The vertical slide of a stone router's head carries the spindle. Heights count from the tool's tip. Behind it, two spacer bars from 470 to 820 mm, centred 80 mm to each side, lead to four guide blocks at 510 and 775 mm, each with four M8 threads on 57 x 45 mm. A ball-nut housing, 76 mm wide and 50 high, sits behind it with its top at 650 and pushes with up to 8 kN. In front, spindle clamps 50 mm high at 245 and 425 take two M10 screws and two 6 mm dowels each, 48 and 24 mm from the middle. A spindle box, bellows, oil manifold and earth wire screw on in front; oil goes through to guides and nut. The tip sees 300 N sideways. Covers leave 263 mm of width; nothing may rise above 840. Wet; 120 a year.

The drive lifts this plate, so I take aluminium: 240 x 630 x 25 mm of 6061 weighs 10 kg, where steel would weigh 30. Precision plate arrives flat enough to rout from both faces.

It spans 200 to 830 mm. The critical strip is the 20 mm between the upper clamp and the spacers, where the plate works alone. There 300 N · 460 mm gives 5.5 MPa, and adds about 0.06 mm at the tip.

M8 screws for guides, spacers and nut housing go in from the front, with heads sunk 9 mm. The clamps' M10 screws come from behind, sunk 11 mm. The nut's thrust shouldn't hang on screw friction, so its housing sits in a recess 3 mm deep: 8000/(76·3) = 35 MPa. The recess is 100 mm wide with 9 mm corners, so 82 mm stays flat and the housing can settle sideways on the screw's axis.

Holes lead oil to the guide blocks and the nut. Threads in the front take box, bellows, manifold and earth wire. It is anodised, and that coat insulates: with the earth wire's lug on top of it, the slide wouldn't be safely earthed. So I have the front scraped to bare metal over 14 mm round the M6 thread, which clears a 12 mm lug, before the wire goes on. Grease over the joint then keeps the wet off the bare aluminium.

The part in FreeCAD (millimetres):

```python
"""Slide plate."""

import FreeCAD as App
import Part
from FreeCAD import Vector

REAR = Vector(0, 1, 0)
FRONT = Vector(0, -1, 0)
BOTH = (1, -1)  # right, then left
CLEAR = {3: 3.4, 4: 4.5, 5: 5.5, 6: 6.6, 8: 9, 10: 11, 12: 13.5}  # ISO 273, medium
SINK = {6: 11, 8: 14, 10: 18, 12: 20}  # counterbores for cap screws
PITCH = {3: 0.5, 4: 0.7, 5: 0.8, 6: 1, 8: 1.25, 10: 1.5, 12: 1.75}
DOWEL_FIT = 0.02  # a dowel's hole is so much tight in one piece, and so much loose in the other
GUIDE = {25: dict(width=23, high=22, screw=6, pitch=60, sink=9, stack=36, block=(84, 70), lift=5.5, holes=(45, 57), bolt=8),
         30: dict(width=28, high=26, screw=8, pitch=80, sink=12, stack=42, block=(98, 90), lift=6, holes=(52, 72), bolt=10)}
G25 = GUIDE[25]
OIL_WAY = 8
BLOCK_X = 80
SLIDE_T = 25
SLIDE_HALF = 120
SLIDE_Z = (200, 830)
RISER_Z = (470, 820)
Z_BLOCKS = (510, 775)
Z_OIL_WAYS, RISER_PITCH = (580, 705), 70
HOUSING, HOUSING_TOP, HOUSING_BOLTS = (76, 67, 50), 650, (54, 28)
HOUSING_KEY = (100, HOUSING[2] + 0.05, 3)  # its recess in the slide takes the thrust, and lets it find its own place sideways
NUT_OIL, NUT_OIL_WAY = (-16.5, 19), 11  # the elbow on the ball nut's flange: y, z
CLAMP_Z = (245, 425)
CLAMP_BOLT = 48
CLAMP_DOWEL = 24
BOX_TOP, BOX_SCREW_X, BOX_SCREW_PITCH = 560, 106, 55
SLIM_BOX = (180, 875, 180)
BOX_MID = (BOX_TOP + SLIM_BOX[2]) / 2
MANIFOLD_Z = 780
MANIFOLD_BOLTS = 48
Z_LIP = 20
Z_LIP_X = 90
SLIDE_EARTH = (25, 520)


def row(count, pitch, middle=0):
    return [middle + (k - (count - 1) / 2) * pitch for k in range(count)]


def corners(size, middle=(0, 0)):
    return [(u, v) for u in row(2, size[0], middle[0]) for v in row(2, size[1], middle[1])]


def on_y(y, spots):
    return [(x, y, z) for x, z in spots]


def block_bolts(heights):
    return [spot for x in row(2, 2 * BLOCK_X) for z in heights for spot in corners(G25["holes"][::-1], (x, z))]


BOX_SCREW_Z = row(3, BOX_SCREW_PITCH, BOX_MID)
BOX_SCREWS = [(side * BOX_SCREW_X, z) for side in BOTH for z in BOX_SCREW_Z]


def block(xs, ys, zs):
    """A box between two values on each axis."""
    return Part.makeBox(abs(xs[1] - xs[0]), abs(ys[1] - ys[0]), abs(zs[1] - zs[0]),
                        Vector(min(xs), min(ys), min(zs)))


def drill(part, spots, way, d, depth):
    return part.cut([Part.makeCylinder(d / 2, depth, Vector(*spot), way) for spot in spots])


def tap(part, spots, way, m, depth):
    """Blind threads: the tap drill runs three pitches deeper."""
    part = drill(part, spots, way, m, depth)
    return drill(part, spots, way, round(m - PITCH[m] + 0.01, 1), depth + 3 * PITCH[m])


def counterbore(part, spots, way, m, depth, sunk):
    part = drill(part, spots, way, CLEAR[m], depth)
    return drill(part, spots, way, SINK[m], sunk)


def window(part, y, middle, size, radius, depth):
    """A recess with round corners, from y towards the front."""
    tool = block(span(size[0], middle[0]), (y - depth, y), span(size[1], middle[1]))
    return part.cut(tool.makeFillet(radius, [e for e in tool.Edges if e.BoundBox.YLength > depth / 2]))


def span(size, middle=0):
    return (middle - size / 2, middle + size / 2)


RISER_BOLTS = [(side * BLOCK_X, z) for side in BOTH for z in row(2, RISER_PITCH, sum(RISER_Z) / 2)]
NUT_BOLTS = corners(HOUSING_BOLTS, (0, HOUSING_TOP - HOUSING[2] / 2))

part = block(span(2 * SLIDE_HALF), (0, SLIDE_T), SLIDE_Z)
part = counterbore(part, on_y(0, block_bolts(Z_BLOCKS) + RISER_BOLTS + NUT_BOLTS), REAR, 8, SLIDE_T, 9)
part = counterbore(part, [(side * CLAMP_BOLT, SLIDE_T, z) for side in BOTH for z in CLAMP_Z], FRONT, 10, SLIDE_T, 11)
part = drill(part, [(side * CLAMP_DOWEL, 0, z) for side in BOTH for z in CLAMP_Z], REAR, 6 + DOWEL_FIT, SLIDE_T)
part = drill(part, [(side * BLOCK_X, 0, z) for side in BOTH for z in Z_OIL_WAYS], REAR, OIL_WAY, SLIDE_T)
part = drill(part, [(0, 0, HOUSING_TOP + NUT_OIL[1])], REAR, NUT_OIL_WAY, SLIDE_T)
part = window(part, SLIDE_T, (0, HOUSING_TOP - HOUSING[2] / 2), HOUSING_KEY[:2], 9, HOUSING_KEY[2])
part = tap(part, on_y(0, [SLIDE_EARTH]), REAR, 6, 10)  # after anodising, the front is scraped bare over 14 mm round this thread
part = tap(part, on_y(0, BOX_SCREWS + [(side * Z_LIP_X, SLIDE_Z[1] - Z_LIP / 2) for side in BOTH]), REAR, 5, 12)
part = tap(part, [(x, 0, MANIFOLD_Z) for x in row(2, MANIFOLD_BOLTS)], REAR, 4, 10)

result = part.removeSplitter()
Part.show(result)
```
